Between the motor's worm and the axle's gear in a robot vacuum's wheel drive we need one intermediate gear, 200,000 a year. The whole drive must reduce 80 to 1.

It turns at 230 rpm on a fixed 2 mm steel pin, between two faces at z = -6.25 and +6.25. The worm is acetal, single start, module 0.5, pitch diameter 6; its axis crosses the pin at z = 0, 10.5 mm away. Its thread spaces are 0.16 mm wider than standard, to take straight teeth. The axle's gear is acetal too, 32 teeth, module 0.5, profile shift -0.3, 16.7 mm over the tips, on a parallel axis 10.95 mm away. Its hub is 5.2 mm across and runs on toward -z; its teeth are 3.2 mm wide. They stand at z = 1.8 to 5 in one drive and 2.8 to 6 in the other, with 0.25 of end play each way, and the same piece must serve both. With the motor stalled they carry 9 N. The case is greased and closed.

The centre distances set the teeth: 30 for the worm, 12 for the axle's gear, and 30 x 32 / 12 = 80. I make both rings in one PA6 moulding, since nylon runs more quietly on acetal than acetal on itself. The large ring's teeth are straight, although the worm's thread climbs at 4.8 degrees; the wider thread spaces make room for that.

Twelve teeth would be undercut, so the pinion is shifted by +0.3, which matches its partner. It also leaves 1.4 mm between tooth root and bore. At 9 N over 3.2 mm, with a form factor of 0.3, the tooth sees about 19 MPa, and 22 when end play leaves only 2.7 mm in mesh.

The large ring overlaps the axle's gear seen from the side, so it must end before z = 1.8. It runs from -1.7 to 1.2 and clears by 0.6, or by 0.1 when both gears use up their end play toward each other. Its tips pass the hub of the axle's gear by 0.35. The pinion goes on to z = 6 and covers both positions of its partner, but for up to 0.5 at the far end when the end play runs the other way.

A 4.6 mm hub reaches back to z = -6, so the gear has a 12 mm bearing on the pin and 0.5 of end play. The bore is 2.2. Teeth and bore are formed in the same mould half, so they run true.

CAD program (CadQuery, mm):

```python
"""Compound gear."""

import math
import cadquery as cq

RIB_DRAFT = 0.5
MODULE = 0.5
WORM_TEETH = 30
PINION_TEETH = 12
SHIFT = 0.3
HUB_END = 6
WORM_FACE = (-1.7, 1.2)


def tan(degrees):
    return math.tan(math.radians(degrees))


def polar(radius, degrees):
    return radius * math.cos(math.radians(degrees)), radius * math.sin(math.radians(degrees))


def pin(d, z0, z1, draft=RIB_DRAFT):
    """A round boss or hole, d across at z0 and narrowing toward z1."""
    tip = d / 2 - abs(z1 - z0) * tan(draft)
    profile = [(0, z0), (d / 2, z0), (tip, z1), (0, z1)]
    return cq.Workplane("XZ").polyline(profile).close().revolve(360, (0, 0), (0, 1))


def gear_outline(plane, module, teeth, shift=0.0, phase=0.0, thinner=0.06):
    """Involute teeth of 20 degrees, each thinner by its share of the backlash; a tooth stands at phase."""
    pitch, angle = module * teeth / 2, math.radians(20)
    base, tip, root = pitch * math.cos(angle), pitch + module * (1 + shift), pitch - module * (1.25 - shift)
    involute = lambda a: math.tan(a) - a
    thick = module * (math.pi / 2 + 2 * shift * math.tan(angle)) - thinner
    half = lambda r: math.degrees(thick / 2 / pitch + involute(angle) - involute(math.acos(min(base / r, 1))))
    middle = (base + tip) / 2
    sketch = plane.moveTo(*polar(root, phase - half(base)))
    for k in range(teeth):
        at = phase + k * 360 / teeth
        if k > 0:
            sketch = sketch.lineTo(*polar(root, at - half(base)))
        sketch = (
            sketch.lineTo(*polar(base, at - half(base)))
            .threePointArc(polar(middle, at - half(middle)), polar(tip, at - half(tip)))
            .lineTo(*polar(tip, at + half(tip)))
            .threePointArc(polar(middle, at + half(middle)), polar(base, at + half(base)))
            .lineTo(*polar(root, at + half(base)))
        )
    return sketch.close()


worm_gear = gear_outline(
    cq.Workplane("XY", origin=(0, 0, WORM_FACE[0])), MODULE, WORM_TEETH, thinner=0.04
).extrude(WORM_FACE[1] - WORM_FACE[0])
pinion = gear_outline(cq.Workplane("XY"), MODULE, PINION_TEETH, SHIFT, 180 / PINION_TEETH).extrude(HUB_END)

result = (
    worm_gear.union(pinion)
    .union(pin(4.6, WORM_FACE[0], -HUB_END))
    .faces("<Z")
    .workplane(origin=(0, 0, -HUB_END))
    .cskHole(2.2, 2.8, 90)
)
```
